- Seats and drives a grinding machine's 508 mm wheel; turns with the spindle at 1,117 rpm.
- Datum: spindle's 32 mm shoulder. From it runs a 26.05 mm seat, 25 long; the part is pressed on and stays on.
- The wheel's hub, 120 across, bears at 28 from the datum. It has two 8.5 holes, 74 apart, for driving.
- On the wheel's far side a loose flange clamps on a ring 60 to 101 across.
- A fixed dust shroud, 88 across, ends at 12.5 from the datum. Its opening is 44, and this part should nearly fill it to keep grit out.
- The shroud's three M6 cap screws, heads 10 across, on a 72 circle, are put in after this part is on the spindle.
- Torque 9.6 Nm; 150 a year.

The press fit chooses the steel. With 0.05 of interference on a 26 bore and a 42 hub, the pressure is about 125 MPa and the hoop stress at the bore about 280. Mild steel would yield, so I turn it from quenched and tempered 42CrMo4 and blacken it.

The hub's 42 leaves 1 all round in the shroud's opening. It runs the full 28 from the shoulder to the wheel's face, so pressing it home sets the wheel's place. The disc is 101 across, to match the loose flange opposite, and 12 thick. Its back clears the shroud by 3.5.

Three 11 holes on the 72 circle let the shroud's screws and their key through. Two blind 8 holes, 74 apart, take drive pins. They are 9 deep and leave 3 of metal behind, so the pins are shut in once the wheel is on. Each pin carries 9.6 / 0.074 = 130 N.

CAD program (FreeCAD, mm):

```python
"""Spindle flange.

z = 0 is the face that meets the wheel; z runs toward the spindle's shoulder, which the hub meets at z = 28.
FLANGE_X (the shoulder) and WHEEL_X (the wheel's middle) are measured along the spindle from a point 70 before the shoulder.
"""

from math import cos, radians, sin
import FreeCAD as App
import Part
from FreeCAD import Vector

EDGE = 0.5
HOUSING_PCD = 72
CBORE_D = 11
FLANGE_X = 70
FLANGE_BORE = 26
FLANGE_D, FLANGE_T, FLANGE_HUB_D = 101, 12, 42
PIN_D = 8
PIN_IN = 8.5
PIN_PITCH = 74
WHEEL_X = 110.5
HUB_W = 25
HUB_X = WHEEL_X - HUB_W / 2


def polar(r, angle):
    return Vector(r * cos(radians(angle)), r * sin(radians(angle)), 0)


PINS = [Vector(0, -PIN_PITCH / 2, 0), Vector(0, PIN_PITCH / 2, 0)]
SHROUD_SCREWS = [polar(HOUSING_PCD / 2, a) for a in (60, 180, 300)]

length = HUB_X - FLANGE_X
flange = Part.makeCylinder(FLANGE_D / 2, FLANGE_T)
rims = [e for e in flange.Edges if isinstance(e.Curve, Part.Circle)]
flange = flange.makeChamfer(EDGE, rims)
hub = Part.makeCylinder(FLANGE_HUB_D / 2, length)
flange = flange.fuse(hub).removeSplitter()
flange = flange.cut(Part.makeCylinder(FLANGE_BORE / 2, length))
rims = [e for e in flange.Edges if e.BoundBox.ZMin > length - EDGE]
flange = flange.makeChamfer(EDGE, rims)

# the shroud's screws go in through these
flange = flange.cut([Part.makeCylinder(CBORE_D / 2, FLANGE_T, p) for p in SHROUD_SCREWS])
# blind, so that the wheel shuts the pins in
flange = flange.cut([Part.makeCylinder(PIN_D / 2, PIN_IN + EDGE, p) for p in PINS])

result = flange
Part.show(result)
```
